For lifting two short containers at once, a spreader has a housing on each side with two extra locks. Two brackets carry each housing from the main frame. Design a bracket.

Distances are from the spreader's centreline, heights from the container's roof.

- Frame: outer web face at 365.9 mm, between flanges at heights of 64 to 80 mm and 721 to 737 mm. The flange edges stand 1 mm further in than the web.
- Housing: walls from 1,036 to 1,049 and from 1,210 to 1,223 mm out, underside at 100 mm, roof resting at 721 mm.
- A hydraulic cylinder of 105 mm diameter passes through at 730 mm out and 360 mm high. It is slid in endways 118 mm higher, then lowered into place. Hoses run over the bracket's top.
- Load: eight locks share 50 t; each bracket carries one lock's share, centred 1,130 mm out.

160 a year, outdoors.

One lock's share is 6.25 t, or 61 kN, at 764 mm from the web. The root therefore sees 47 kNm. If it were welded to the web alone, it would bend that plate in and out. It is made 673 mm deep instead, so that it reaches the edges of both flanges, which take the moment as push and pull. A 1 mm step in the root follows the frame's own step between web and flanges.

At 15.9 mm thick, the root carries 39 MPa in plain bending; local peaks are estimated at 160 MPa, still to be tested. The part is a single laser-cut S355 plate, welded in place.

Top and bottom edges taper toward the housing, ending at 721 and 100 mm, where its roof and walls are welded on. A 400 × 260 mm slot passes the cylinder, and leaves 9 mm above it while it is slid in at the raised height. Its round ends spread the stress there, and strips of about 190 mm or more remain above and below.

CAD program (CadQuery, mm):

```python
"""Twin arm."""

import cadquery as cq

T10 = 9.53
T13 = 12.7
T16 = 15.88
LUG_REACH = 90
LOCK_X = 2259 / 2
BOOM_X = 179
BOOM_W = 300
BOOM_H = 600
BOOM_LOW = 100
PAD_T = 20
TUNNEL_HALF, TUNNEL_LOW, TUNNEL_TOP = BOOM_X + BOOM_W / 2 + PAD_T + 1, BOOM_LOW - PAD_T, BOOM_LOW + BOOM_H + PAD_T + 1
TUNNEL_OUT = TUNNEL_HALF + T16
END_H = 270
FLANGE_SET_IN = 1  # the flange edges stand this far in from the webs' outer faces
TELESCOPE_X = 730
BLOCK_W = 140
TWIN_LOW = 100

TWIN_W = BLOCK_W + 2 * T10 + 2  # inside the housing


def make_twin_arm():  # its root is as deep as the frame, and is welded to the web and to the edges of both flanges
    root, roof, tip = TUNNEL_OUT - FLANGE_SET_IN, LOCK_X - TWIN_W / 2 - T13, LOCK_X + TWIN_W / 2
    return (
        cq.Workplane("XZ")
        .polyline(
            [
                (root, TUNNEL_LOW - T16),
                (tip, TWIN_LOW),
                (tip, TUNNEL_TOP),
                (roof, TUNNEL_TOP),
                (root, TUNNEL_TOP + T16),
                (root, TUNNEL_TOP),
                (TUNNEL_OUT, TUNNEL_TOP),
                (TUNNEL_OUT, TUNNEL_LOW),
                (root, TUNNEL_LOW),
            ]
        )
        .close()
        .moveTo(TELESCOPE_X - 40, END_H + LUG_REACH + 50)
        .slot2D(400, 260)
        .extrude(T16 / 2, both=True)
    )


result = make_twin_arm()
```
